A clear polycarbonate cell, moulded round this part, holds a liquid sample that receives pulses of up to 3 kV. The part carries the current from a sprung contact outside to the sample inside. From the cell's axis, its wet face lies at 2 mm and its contact face at 6.25 mm; a second one stands opposite, and the pair must enter a pocket of 12.65 mm. From the bench, the well's floor is 2.3 mm up, the sample reaches 24.3 mm, the contacts bear at 5 to 20 mm, and metal may lie between 1 and 25 mm. The well is 8.9 mm wide at its floor and 9.3 mm at the top. The cell's windows lie 6.25 mm either side of the axis, and a contact laid on one by mistake must not touch metal. Yearly need: 2,000,000.

One constant section suits two million pieces: an H profile in 6063-T6, extruded, drawn to size and sawn to 23 mm. It stays bare, since anodising would insulate it.

The wet plate is 10.5 mm wide, so the cell's plastic buries each upright edge by 0.6 to 0.8 mm and shrinks onto it as a seal. Plastic in the channels beside the 1.5 mm web locks the part, which a solid bar would not allow. The pad is 11.7 mm wide, so its edges stay 0.4 mm behind the windows' faces.

Depth is 4.25 mm. Two depths add to the width across the pair, so an ordinary ±0.15 mm could give 12.8 mm and jam; drawing to ±0.04 mm keeps it to 12.58 mm at the nominal gap. The plates are 1 and 1.2 mm thick, near enough to the web for an even extrusion.

Corners of R0.4 and tumbled ends of R0.25 leave no sharp notch in the plastic, and lead the pad past the contact.

The part in CadQuery (millimetres):

```python
"""Electrode. A length of H profile: wet plate at x = 0, web, contact pad.

In the cell, x = 0 lies 2 mm from the axis and z = 0, the lower end, 1.5 mm above the bench.
"""

import cadquery as cq

WIDTH = 12.5  # standard cuvette, for a cuvette holder of 12.65 to 13
CORNER_R = 0.4
GAP = 4  # between the wet faces: 2.5 kV on the pads gives 6.25 kV/cm
ELECTRODE_HEIGHT = 23
ELECTRODE_DEPTH = (WIDTH - GAP) / 2
PAD_THICKNESS = 1.2
PAD_WIDTH = 11.7  # its edges lie behind the windows' faces, clear of the contacts if it is loaded crosswise
WET_THICKNESS = 1
WET_WIDTH = 10.5  # windows and floor shrink on its three buried edges and seal the well
WEB = 1.5
END_R = 0.25  # tumbled edges: they leave no sharp notch in the plastic, and lead the pads between the contacts
ON_MIN_X = (False, True, False)

pad_back = ELECTRODE_DEPTH - PAD_THICKNESS
wet_plate = cq.Workplane("XY").box(WET_THICKNESS, WET_WIDTH, ELECTRODE_HEIGHT, centered=ON_MIN_X)
web = cq.Workplane("XY").box(ELECTRODE_DEPTH, WEB, ELECTRODE_HEIGHT, centered=ON_MIN_X)
pad = (
    cq.Workplane("XY")
    .box(PAD_THICKNESS, PAD_WIDTH, ELECTRODE_HEIGHT, centered=ON_MIN_X)
    .translate((pad_back, 0, 0))
)
electrode = (
    wet_plate.union(web)
    .union(pad)
    .edges("|Z")
    .fillet(CORNER_R)
    .faces("<Z or >Z")
    .edges()
    .fillet(END_R)
)

result = electrode
```
